Charging current enters our mower through two plastic fins on its sloping nose. Each needs a metal conductor.

Use the fin's middle at the bonnet as zero, x forward, z up. The fin is 5 mm thick. Its front edge slopes from x 17, z 0 up to x 3, z 10, then runs level to the back. The station's sprung contact wipes along that sloping edge. Below, the lead ends in a latching push-on receptacle for a 6.3 x 0.8 mm tab, pushed on from underneath. The slot through the bonnet is 7.4 x 3.2 mm.

The current is 3 A at 21 V. The contact lives in rain, dew and grass juice and is wiped several times a day. 80,000 pieces a year are needed.

The receptacle fixes the thickness at 0.8 mm, so the whole conductor can be one flat blank standing in the fin's middle plane. I stamp it from brass, which carries current well and springs little, and plate it with nickel against dew and wear.

The tail is a 6.3 mm tab reaching 24 mm down through the bonnet's slot, with a 1.7 mm hole for the receptacle's latch. There the section is smallest, 4.6 x 0.8 = 3.7 mm², and 3 A is only 0.8 A/mm².

The upper end widens forward and follows the sloping edge, standing up to 1 mm proud of it, so the station's contact touches metal and not plastic. The outline's corners are rounded with 1 mm, so the mating spring meets no point. But the two long edges of the 0.8 mm face it wipes on are drawn square, and the press leaves a burr along one of them, which would scratch the spring. The blanks must be tumbled before plating, until the burr is gone and these edges are rounded by about 0.1 mm.

The fin is to be moulded round the blank; a 2.5 mm hole lets the plastic flow through and locks it against being pulled out.

CAD program (FreeCAD, mm):

```python
"""Fin contact."""

import FreeCAD as App
import Part
from FreeCAD import Vector

FIN_TAB = 6.3                    # takes a push-on receptacle 6.3 x 0.8, DIN 46244
FIN_CONTACT = [(-FIN_TAB / 2, -24), (FIN_TAB / 2, -24), (FIN_TAB / 2, -4), (15, -3), (15.6, 1.6), (3.4, 11), (-FIN_TAB / 2, 11)]
CONTACT_THICK, CONTACT_HOLES = 0.8, [(1, 4, 2.5), (0, -20, 1.7)]        # one keys it in the plastic, one latches the receptacle


def make_fin_contact():
    """Drawn in the fin's coordinates; its tail is the tab for the charging lead."""
    points = [Vector(x, -CONTACT_THICK / 2, z) for x, z in FIN_CONTACT]
    profile = Part.Face(Part.makePolygon(points + points[:1]))
    contact = profile.extrude(Vector(0, CONTACT_THICK, 0))
    corners = [e for e in contact.Edges if abs(e.CenterOfMass.y) < 0.01]
    contact = contact.makeFillet(1, corners)
    for x, z, d in CONTACT_HOLES:
        contact = contact.cut(Part.makeCylinder(d / 2, CONTACT_THICK + 2, Vector(x, -CONTACT_THICK / 2 - 1, z), Vector(0, 1, 0)))
    return contact


result = make_fin_contact()
Part.show(result)
```
